The right hand's fixed finger is a hollow ABS cup, open at the back. This piece closes it and carries the pivot of the moving finger.

Datum: middle of the wrist, x across the hand, z along the arm; depths from the finger's back face.

- Cup: outline from the wrist line z 0 round x −15.7 to the tip at (−7.8, −25.8). A ledge runs 1 mm inside it, 1.2 deep. A round pocket, radius 6.6 about (−0.2, −6.4), goes down to the front cheek at depth 9.15. It runs out through the knuckle's edge, and has a wall only toward −x.
- Pivot axis: (−1.1, −5.1). The front cheek has a 4.1 mm hole there, to depth 11.1.
- Moving finger: its lug fills depth 3.6 to 9, bore 4.4. A recess in its rear, 5.8 across, takes a greased 4 × 1 O-ring, to be squeezed by a fifth.

A child may pull the moving finger with 90 N, along the arm or sideways. 100,000 a year.

The moving finger has to be trapped between two cheeks, and one of them must go on last. So I put the rear cheek and the pin on the lid: one ABS moulding, pushed in from behind, closes the cup and the joint together.

The lid plate is 1.2 thick and lies flush on the ledge. The cheek is 3.45 deep, which leaves the lug 0.15 mm. It fits the round pocket closely and is cemented over its whole depth, because a sideways pull tries to prise the two cheeks apart.

The pin is 4 mm at its tip and nearly 4.2 at its root. That gives the ring 0.8 mm for its 1 mm cord, the fifth asked for. Its tip enters the front cheek with 0.06 mm of play all round, so the root bends before the tip bears: 90 N along the arm loads the root with about 200 N mm, or 31 MPa, where ABS yields at about 40. A hole for a tie screw runs right through pin and lid, 2.4 mm at the pin's tip and 2.2 at the lid's back, and cores the pin against sinking.

Alone, the cheek is too weak for the sideways pull. 90 N at the moving finger's tip, 21 mm from the axis, levers the lug against the cheek's rim with about 250 N. That is 5.6 mm from the pocket's wall: 1400 N mm on a section of 10.9 × 3.45 mm, or 65 MPa, and cement holds no more than the ABS. So I tie the two cheeks through the pin, with an M2 × 16 steel screw and lock nut on 5 mm washers. The front cheek belongs to the finger, and I ask its designer for a 2.2 mm hole on the pivot axis, through the 1.5 mm that is left in front of the pin's hole. With the nut drawn up snug, each cheek takes about half of the 1400 N mm to the pocket's wall, or 32 MPa there. At the washer's edge, 2.6 mm from the cheek's rim, it is 650 N mm on 8.9 × 3.45 mm, or 37 MPa.

The cemented joint is still the doubtful part, and first mouldings need a pull test.

The part in build123d (millimetres):

```python
"""Right inner finger lid. y = 0 is halfway through the finger: its back face is at y = -6.3, and depths run from there toward +y."""

import math
from build123d import *

DRAFT = 0.6
SLOPE = math.tan(math.radians(DRAFT))
GAP = 0.15  # between mouldings that are put together
PILOT = 1.9
BOSS = 4.8
GLUE_FIT = 0.1
FINGER_D = 12.6
FINGER_RIM = 1
FINGER_LID_T = 1.2
KNUCKLE_X, KNUCKLE_R, INNER_BACK_X, INNER_BACK_R, INNER_TIP, INNER_HOLLOW, INNER_CROOK_X = -1.1, 5.1, -15.7, 13.4, (-7.8, -25.8), (-8.4, -17.5), -7.6  # from the wrist's middle
FINGER_TIP_R = 0.7
HINGE_LUG_W = 5.4
FORK = (-0.2, -6.4)
FORK_R = 6.6
HINGE_PIN_D = 4
HINGE_PIN_SEAT = 1.8
AXES = {"x": (Plane.YZ, 1), "y": (Plane.XZ, -1), "z": (Plane.XY, 1)}
CUT = Mode.SUBTRACT


def drafted(face, height, angle):
    with BuildPart() as part:
        extrude(face, height, dir=(0, 0, 1))
        if angle:
            draft(part.faces().sort_by(Axis.Z)[1:-1], Plane.XY, angle)
    return part.solid()


def prism(outlines, axis, start, end, taper=0, mode=Mode.ADD):
    """Extrudes outlines along an axis; they narrow by the taper from start to end. Across x they are drawn in y and z, across y in x and z."""
    plane, way = AXES[axis]
    solids = [drafted(face, abs(end - start), taper) for outline in (outlines if isinstance(outlines, list) else [outlines]) for face in outline.faces()]
    solids = [solid.mirror(Plane.XY) if (end - start) * way < 0 else solid for solid in solids]
    add([solid.moved(plane.offset(start * way).location) for solid in solids], mode=mode)


def rods(spots, axis, start, end, d, d_end=None, mode=Mode.ADD):
    """Round bosses or holes along an axis, d across at start and d_end at end."""
    plane, way = AXES[axis]
    bases = [Plane(plane.offset(start * way).from_local_coords(spot), plane.x_dir, plane.z_dir * math.copysign(1, (end - start) * way)) for spot in spots]
    with Locations(*(base.location for base in bases)):
        if d_end:
            Cone(d / 2, d_end / 2, abs(end - start), align=(Align.CENTER, Align.CENTER, Align.MIN), mode=mode)
        else:
            Cylinder(d / 2, abs(end - start), align=(Align.CENTER, Align.CENTER, Align.MIN), mode=mode)


def posts(spots, axis, tip, root, d=BOSS, mode=Mode.ADD):
    """Drafted bosses or wells, d across at the tip."""
    rods(spots, axis, tip, root, d, d + 2 * SLOPE * abs(root - tip), mode)


def pilots(spots, axis, mouth, end, d=PILOT):
    """Drafted holes, d across at the mouth; here, the tie screw's."""
    rods(spots, axis, mouth, end, d, d - 2 * SLOPE * abs(end - mouth), CUT)


KNUCKLE, CHEEK_Y = (KNUCKLE_X, -KNUCKLE_R), HINGE_LUG_W / 2 + GAP
HINGE_PIN_TIP = CHEEK_Y + HINGE_PIN_SEAT


def disc(at, r):
    with BuildSketch() as sketch:
        with Locations(at):
            Circle(r)
    return sketch.sketch


def inner_claw():
    crook, crown, flank = (INNER_CROOK_X, -2 * KNUCKLE_R), (INNER_BACK_X + INNER_BACK_R, 0), (INNER_BACK_X, -INNER_BACK_R)
    with BuildSketch() as sketch:
        with BuildLine():
            Line((KNUCKLE_X, 0), crown)
            TangentArc(crown, flank, tangent=(-1, 0))
            TangentArc(flank, INNER_TIP, tangent=(0, -1))
            ThreePointArc(INNER_TIP, INNER_HOLLOW, crook)
            Line(crook, (KNUCKLE_X, crook[1]))
            TangentArc((KNUCKLE_X, crook[1]), (KNUCKLE_X, 0), tangent=(1, 0))
        make_face()
        fillet(sketch.vertices().sort_by_distance((*crook, 0))[0], 3)
    return sketch.sketch


def claw_outline(claw, inset=0):
    """With its tip rounded; with an inset, so far inside and rounded all round."""
    with BuildSketch() as sketch:
        add(claw)
        if inset:
            offset(amount=-inset - FINGER_TIP_R)
            offset(amount=FINGER_TIP_R)
        else:
            fillet(sketch.vertices().sort_by(Axis.Y)[0], FINGER_TIP_R)
    return sketch.sketch


side = -1

back, tip, r = side * FINGER_D / 2, -side * HINGE_PIN_TIP, HINGE_PIN_D / 2
with BuildPart() as lid:
    prism(inner_claw() & disc(FORK, FORK_R - GLUE_FIT / 2), "y", back, side * CHEEK_Y, DRAFT)  # the cheek is cemented into the fork over its whole depth
    prism(claw_outline(inner_claw(), FINGER_RIM + GLUE_FIT / 2), "y", back, back - side * FINGER_LID_T)
    posts([KNUCKLE], "y", tip + side * 0.4, side * CHEEK_Y, HINGE_PIN_D)
    rods([KNUCKLE], "y", tip, tip + side * 0.4, 2 * (r - 0.3), HINGE_PIN_D)
    pilots([KNUCKLE], "y", tip, back, 2.4)  # for the M2 screw that ties the two cheeks; its draft leaves 2.2 at the lid's back

result = lid.part
```
